A toy robot wears a wheel at each shoulder as decoration, and the wheel needs a tyre. The wheel is a plain drum 29.2 mm in diameter and 7.8 mm wide, without flanges, tapering by under 0.1 mm in diameter toward both faces. The robot's side lies 4.1 mm from the wheel's mid-plane and the arm 4.1 mm on the other side. The wheel swings about 8° each way past the robot's side and must not rub there. The tyre never touches the ground, but it should look like a chunky off-road one and stand 3 to 5 mm proud of the drum. A child puts it on and takes it off by hand, and it must not slip off in play. We need 100,000 a year.

With no flange on the drum, the tyre has to hold itself on by its own tension. I use TPE and make the bore 28.3 mm, so it stretches 3% onto the 29.2 mm drum. A child can still pull that over by hand.

The width is 7.8 mm, like the drum, which leaves 0.2 mm on each side.

The body is 2.75 mm thick. On it stand 24 bars that run right across the tread, with a higher block between each two. The blocks reach 18.2 mm radius as moulded, stand about 4 mm above the drum once the tyre is stretched on, and make the off-road look. They are only 3.6 mm wide, in the middle of the tread, and the bars fall away from there to both edges. So two plain mould halves that meet in the middle of the tread can open without slides.

Bars and blocks are 2.4 mm wide, so that they run into each other without a slit, and the blocks still stand 0.6 mm above the bars. At 2.1 mm, a slit 0.7 mm deep and only 0.1 to 0.2 mm wide would lie between each block and the bars beside it, and the steel fins that form these slits would soon bend or break.

The model, in CadQuery:

```python
"""Tyre. Bars right across the tread, with a higher block between each two."""

import cadquery as cq

PITCH = 8
GAP = 0.2  # between neighbours
MODULE = PITCH - GAP
HALF = MODULE / 2
TYRE_BORE_R, TYRE_BASE_R, TYRE_BAR_R, TYRE_R = 14.15, 16.9, 17.6, 18.2  # its bore is stretched 3% onto the wheel
TREADS, TREAD_W, TREAD_BLOCK = 24, 2.4, 3.6  # so wide that bars and blocks run into each other, without slits

bar = (
    cq.Workplane("XZ")
    .polyline([
        (TYRE_BORE_R, -HALF),
        (TYRE_BASE_R + GAP, -HALF),
        (TYRE_BAR_R, -TREAD_BLOCK / 2),
        (TYRE_BAR_R, TREAD_BLOCK / 2),
        (TYRE_BASE_R + GAP, HALF),
        (TYRE_BORE_R, HALF),
    ])
    .close()
    .extrude(TREAD_W / 2, both=True)
    .val()
)
bars = (
    cq.Workplane("XY")
    .polarArray(0, 180 / TREADS, 360, TREADS)
    .eachpoint(lambda loc: bar.moved(loc))
)
blocks = (
    cq.Workplane("XY")
    .polarArray(TYRE_BORE_R, 0, 360, TREADS)
    .box(TYRE_R - TYRE_BORE_R, TREAD_W, TREAD_BLOCK, centered=(False, True, True), combine=False)
)

result = (
    cq.Workplane("XY")
    .cylinder(MODULE, TYRE_BASE_R)
    .union(bars)
    .union(blocks)
    .cut(cq.Workplane("XY").cylinder(MODULE, TYRE_BORE_R))
)
```
